We need the soft inner layer between a wearer's palm and the hard shell that carries a prosthetic hand. It grips the limb, and is put on and taken off daily with one hand.

Datum is the wrist section; distances run toward the hand, angles from the little-finger edge toward the back. The angles are taken on a circle about the section's middle, which is then stretched to the limb's oval: 28 and 60 degrees lie at about 24 and 55 on the limb itself. The limb measures 43 by 44 mm at 0, 68 by 52 at 62 and 75 by 62 at 79, and ends at 145. The shell covers everything beyond 83 mm.

Two electrodes must touch skin at 103 mm, at 28 and 60 degrees, each through three 3.44 mm necks, 7 mm apart along the limb. The shell holds on at three 4 mm shanks with 10 mm flanges on the skin side: 90 mm at 5 and 125 degrees, and 124 mm at 45.

A bag pulls with 200 N. Expect sweat. One per hand, 100 a year, each to its own cast.

Skin contact, sweat and a fit to one cast point to silicone, moulded round a mandrel made from that cast. The wall is 2 mm, measured across the limb; square to the skin it thins to 1.4 mm on the thumb's side near 47 mm, where the palm flares out.

With an inside of the limb's own size, the liner would hold behind the palm by its shape alone and not squeeze the wrist. So the mandrel has 4% less girth than the limb at the wrist, which is 5.5 mm, fading to nothing at 79 mm. The mould round it comes in by as much, 0.9 mm all round at the wrist, or the wall there would grow to 2.9 mm.

The palm is about 216 mm round and the wrist about 137, so a closed sleeve would have to stretch by more than half to go on. I leave a 4 mm slit for a zip from the cuff to about 72 mm, where the limb is nearly at full size and the shell has not begun. A blade in the mould forms it. The blade's end is rounded to a 2 mm radius, because silicone would start to tear at two square corners as the hand goes through. With nothing between zip and skin, the slider could nip the limb: a silicone flap 1 mm thick and 15 mm wide is bonded inside, along the slit's edge toward the back, and laps the other edge by 6.5 mm. The silicone adhesive under it is 0.4 mm thick, which keeps the free part off the zip. The flap is measured across the limb like the wall, and thins with it to 0.7 mm near 47 mm. The far end is a closed dome, and the cuff is cut at a slant.

The electrode holes are 3.4 mm, slightly under the necks, so they close on them. The three shank holes are 4 mm. All nine share the bag's pull: 200 / 9 = 22 N each, where I expect 2 mm of this wall to tear near 50 N. A band 0.3 mm deep runs round the hand at 90 mm, through two of the shank holes. The 1.7 mm left there tears near 50 x 1.7 / 2 = 43 N, still about twice the share.

The part in build123d (millimetres):

```python
"""Liner."""

import functools
import math
from bisect import bisect
from itertools import accumulate
from build123d import *

LINER_ROWS = [(-25, -24, 22, -28, 21, 2), (0, -25, 22, -24, 24, 2), (32, -29, 22, -21, 30, 2), (62, -51, 21, -19, 37, 2), (79, -56, 23, -21, 45, 2.15), (94, -55.5, 22.5, -20, 44.3, 2.15), (147, -54.5, 21.5, -18.5, 43, 2.15)]
SOCKET_DOME = 34
SOCKET_TIP = (2, 17)
WRIST_GRIP, GRIP_END = 0.87, 79  # the liner is smaller than the limb by that much all round at the wrist, 4% of its girth, and by nothing from GRIP_END on
LINER_WALL = 2
LINER_SEAM_X, LINER_SEAM_W, LINER_SEAM_DEPTH = 90, 2.3, 0.3
CUFF = Pos(6, 0, 0) * Rot(Z=-12) * Rot(Y=-38)
ZIP_LEAN, ZIP_W, ZIP_END = 8.5, 4, 72
FLAP_W, FLAP_T, FLAP_BOND, FLAP_GAP = 15, 1, 4, 0.4  # the gap is the adhesive's thickness, and keeps the free part off the zip
ELECTRODES = [(103, 28), (103, 60)]  # x and angle round the socket: little-finger edge, back of the hand
DOME_PITCH = 7
NECK_HOLE = 3.4
LINER_ANCHORS = [(90, 5), (90, 125), (124, 45)]
ANCHOR_D = 4


def section(y0, y1, z0, z1, n, seam=0):
    """A closed outline across X: n is 2 for an ellipse and more for a fuller one; seam is the slope of a crease on each flank."""
    turns = [k * math.pi / 8 for k in range(16)]
    reach = [(abs(math.cos(t)) ** n + abs(math.sin(t)) ** n) ** (-1 / n) / 2 for t in turns]
    points = [Vector(0, (y0 + y1) / 2 + (y1 - y0) * r * math.cos(t), (z0 + z1) / 2 + (z1 - z0) * r * math.sin(t)) for t, r in zip(turns, reach)]
    if seam:
        halves = [(points[:9], points[1].Z - points[0].Z), (points[8:] + points[:1], points[0].Z - points[1].Z)]
        return Wire([Edge.make_spline(half, [Vector(0, -seam, s) * step for s in (1, -1)], parameters=list(range(9)), scale=False) for half, step in halves])
    return Wire([Edge.make_spline(points[1:] + points[:1], periodic=True, parameters=list(range(17)))])


def even(rows, count):
    """Rows at even steps, on curves that pass through the given ones without overshoot."""
    steps = [math.hypot(b[0] - a[0], max(abs(v - u) for u, v in zip(a[1:5], b[1:5]))) for a, b in zip(rows, rows[1:])]
    rates = [[(v - u) / h for u, v in zip(a, b)] for a, b, h in zip(rows, rows[1:], steps)]
    slopes = [rates[0], *([2 * p * q / (p + q) if p * q > 0 else 0 for p, q in zip(a, b)] for a, b in zip(rates, rates[1:])), rates[-1]]
    run, out = [0, *accumulate(steps)], []
    for s in (i * run[-1] / (count - 1) for i in range(count)):
        k = min(bisect(run, s), len(steps)) - 1
        t, h = (s - run[k]) / steps[k], steps[k]
        out.append([(1 + 2 * t) * (1 - t) ** 2 * a + t * (1 - t) ** 2 * h * p + t * t * (3 - 2 * t) * b + t * t * (t - 1) * h * q
                    for a, b, p, q in zip(rows[k], rows[k + 1], slopes[k], slopes[k + 1])])
    return out


def laid(rows, dome, wall, count, tip=None):
    """The rows moved in by wall, with the last one closed by a dome that ends at tip."""
    *rows, (end, y0, y1, z0, z1, n) = [(x, y0 + wall, y1 - wall, z0 + wall, z1 - wall, n) for x, y0, y1, z0, z1, n in rows]
    y, z = tip or ((y0 + y1) / 2, (z0 + z1) / 2)
    for turn in map(math.radians, range(0, 85, 7)):
        f = math.cos(turn)
        rows.append((end - dome + (dome - wall) * math.sin(turn), y + (y0 - y) * f, y + (y1 - y) * f, z + (z0 - z) * f, z + (z1 - z) * f, n))
    return even(rows, count)


@functools.cache
def socket_body(wall=0):
    """The liner's outside, less wall all round; toward the wrist it is drawn in, to grip."""
    sections = []
    for x, y0, y1, z0, z1, n in laid(LINER_ROWS, SOCKET_DOME, wall, 36, SOCKET_TIP):
        grip = WRIST_GRIP * min(max(1 - x / GRIP_END, 0), 1)
        sections.append(Pos(X=x) * section(y0 + grip, y1 - grip, z0 + grip, z1 - grip, n))
    return Solid.make_loft(sections)


FINE_ROWS = laid(LINER_ROWS, SOCKET_DOME, 0, 400, SOCKET_TIP)


def on_socket(x, angle, out=0):
    """The place on the liner's outside at x, beyond GRIP_END, and angle from y toward z, taken on a circle that is then stretched to the section: its z is the normal, its x runs along the limb."""
    def spot(x, angle):
        x, y0, y1, z0, z1, n = min(FINE_ROWS, key=lambda row: abs(row[0] - x))
        c, s = math.cos(math.radians(angle)), math.sin(math.radians(angle))
        r = (abs(c) ** n + abs(s) ** n) ** (-1 / n) / 2
        return Vector(x, (y0 + y1) / 2 + (y1 - y0) * r * c, (z0 + z1) / 2 + (z1 - z0) * r * s)

    along, around = spot(x + 2, angle) - spot(x - 2, angle), spot(x, angle + 2) - spot(x, angle - 2)
    return Location(Plane(spot(x, angle), x_dir=along, z_dir=around.cross(along))) * Pos(Z=out)


def dome_places():
    """Where each electrode's three necks leave the liner's inside."""
    return [on_socket(x, angle, -LINER_WALL) * Pos(X=k * DOME_PITCH) for x, angle in ELECTRODES for k in (-1, 0, 1)]


def anchor_places():
    return [on_socket(x, angle, -LINER_WALL) for x, angle in LINER_ANCHORS]


def zip_slit():
    """It ends in a half circle, which leaves the silicone no corner to tear from."""
    with BuildPart() as part:
        with BuildSketch(Plane(Rot(Y=-ZIP_LEAN) * Pos(ZIP_END - 50, -10) * Rot(X=90))):
            SlotOverall(100, ZIP_W)
        extrude(amount=60)
    return part.part


def zip_flap():
    """It lies between zip and skin. The strip that is bonded, toward the back, runs on out through the wall."""
    edge, corner = Rot(Y=-ZIP_LEAN) * Pos(ZIP_END + 3, -40, ZIP_W / 2 + 0.5 + FLAP_BOND), (Align.MAX, Align.CENTER, Align.MAX)
    with BuildPart() as part:
        with Locations(edge):
            Box(90, 60, FLAP_W, align=corner)
        add(socket_body(LINER_WALL + FLAP_GAP), mode=Mode.INTERSECT)
        with Locations(edge):
            Box(90, 60, FLAP_BOND, align=corner)
        add(socket_body(LINER_WALL + FLAP_GAP + FLAP_T), mode=Mode.SUBTRACT)
    return part.part


def liner_inside():
    """The room for limb and zip, without the flap between them."""
    with BuildPart() as part:
        add(socket_body(LINER_WALL))
        add(zip_slit())
        add(zip_flap(), mode=Mode.SUBTRACT)
    return part.part


def liner_seam():
    """A shallow band round the hand, just inside the shell's rim."""
    _, *root = min(laid(LINER_ROWS, SOCKET_DOME, LINER_SEAM_DEPTH, 400, SOCKET_TIP), key=lambda row: abs(row[0] - LINER_SEAM_X - LINER_SEAM_W / 2))
    ring = Face(Wire.make_circle(80, Plane.YZ)) - Face(section(*root))
    return Pos(X=LINER_SEAM_X) * Solid.extrude(ring.face(), (LINER_SEAM_W, 0, 0))


with BuildPart() as part:
    add(socket_body())
    split(bisect_by=Plane(CUFF * Rot(Y=90)))
    add([liner_inside(), liner_seam()], mode=Mode.SUBTRACT)
    with Locations(*dome_places()):
        Cylinder(NECK_HOLE / 2, 3 * LINER_WALL, mode=Mode.SUBTRACT)
    with Locations(*anchor_places()):
        Cylinder(ANCHOR_D / 2, 3 * LINER_WALL, mode=Mode.SUBTRACT)

result = part.part
```
